Needed: the rotating end piece of an outrunner motor, joining magnet ring, shaft and propeller. Zero is the propeller's mounting face; heights go up toward the stator.

- Propeller hub: two M3 screws, 7.5 mm each side of the axis, reaching 4.5 mm in. The hub is a round-ended bar, 58 x 22 mm, which lies square to the line of the screws.
- Shaft: ground to 8.03 mm where it is pressed in.
- Bearing: its inner ring, 10.6 mm outside, rests on this piece at 5.5 mm. The standing stem round it, 22 mm across, also ends at 5.5 mm and must not be touched.
- Magnet ring: steel, 65 mm outside, 63.4 mm bore, bonded on at 5 mm height. Its magnets begin at 7 mm.
- Windings: down to 5.5 mm, between 19 and 29 mm radius.

It runs at up to 5,200 rpm with 1.6 N m and 55 N of lift. Air must reach the windings and water must drain. 240 a year.

Run-out is the main risk at 5,200 rpm, so the shaft's bore and the magnet ring's seat are turned in one chucking. I use 6061-T6, which is light and machines well. Anodising is masked from the fits and threads.

The bore is 8.00 mm, so the shaft has 0.03 mm of interference. A lip of 63.36 mm centres the magnet ring with 0.04 mm for adhesive, and ends at 6.9 mm, just under the magnets.

The web is 3 mm thick. Its floor lies at 4 mm, which leaves 1.5 mm to the windings. The central boss is 24 mm across and ends at 5 mm, 0.5 mm short of the standing stem. Only a 10.4 mm nose rises to 5.5 mm, so it touches the bearing's inner ring alone.

Six 12 mm holes on a 21 mm radius are there to let air in and water out. Two of them lie over the propeller hub, only 1 mm from it, so just four are open, with 450 mm² between them. The two M3 threads pass right through the boss.

The model, in CadQuery:

```python
"""Bell. The propeller's mounting face, the brief's zero, lies at z = -53.5; z rises toward the stator."""

import cadquery as cq

MOTOR_D = 65
BELL_RIM = -48.5
BELL_UNDER = -52.5
BELL_SEAT = -53.5
STEM_END = -48
SHAFT_D = 8
BELL_LIP, BELL_LIP_TOP, BELL_DISH, BELL_FLOOR, BELL_HUB, BELL_NOSE = 63.36, -46.6, 60, -49.5, 24, 10.4
VENTS, VENT_D, VENT_R = 6, 12, 21
BELL_BACK = [(BELL_HUB, BELL_SEAT), (BELL_HUB, BELL_UNDER), (MOTOR_D - 2, BELL_UNDER), (MOTOR_D, BELL_UNDER + 1)]
BELL_FRONT = [(MOTOR_D, BELL_RIM), (BELL_LIP, BELL_RIM), (BELL_LIP, BELL_LIP_TOP - 0.3), (BELL_LIP - 0.6, BELL_LIP_TOP)]
HUB_SCREW_R = 7.5
SIDES = (1, -1)


def turned(outline):
    """Revolves (diameter, z) points about z."""
    return cq.Workplane("XZ").polyline([(d / 2, z) for d, z in outline]).close().revolve(360, (0, 0, 0), (0, 1, 0))


HUB_SCREWS = [(0, s * HUB_SCREW_R) for s in SIDES]

result = (
    turned(BELL_BACK + BELL_FRONT + [(BELL_DISH, BELL_LIP_TOP), (BELL_DISH, BELL_FLOOR), (BELL_HUB, BELL_FLOOR), (BELL_HUB, BELL_RIM),
                                     (BELL_NOSE, BELL_RIM), (BELL_NOSE, STEM_END), (SHAFT_D, STEM_END), (SHAFT_D, BELL_SEAT + 0.4), (SHAFT_D + 0.8, BELL_SEAT)])
    .copyWorkplane(cq.Workplane("XY", origin=(0, 0, BELL_SEAT)))
    .polarArray(VENT_R, 0, 360, VENTS)
    .circle(VENT_D / 2)
    .cutBlind(BELL_RIM - BELL_SEAT)
    .copyWorkplane(cq.Workplane("XY", origin=(0, 0, BELL_SEAT)))
    .pushPoints(HUB_SCREWS)
    .circle(3 / 2)
    .cutBlind(BELL_RIM - BELL_SEAT)
)
```
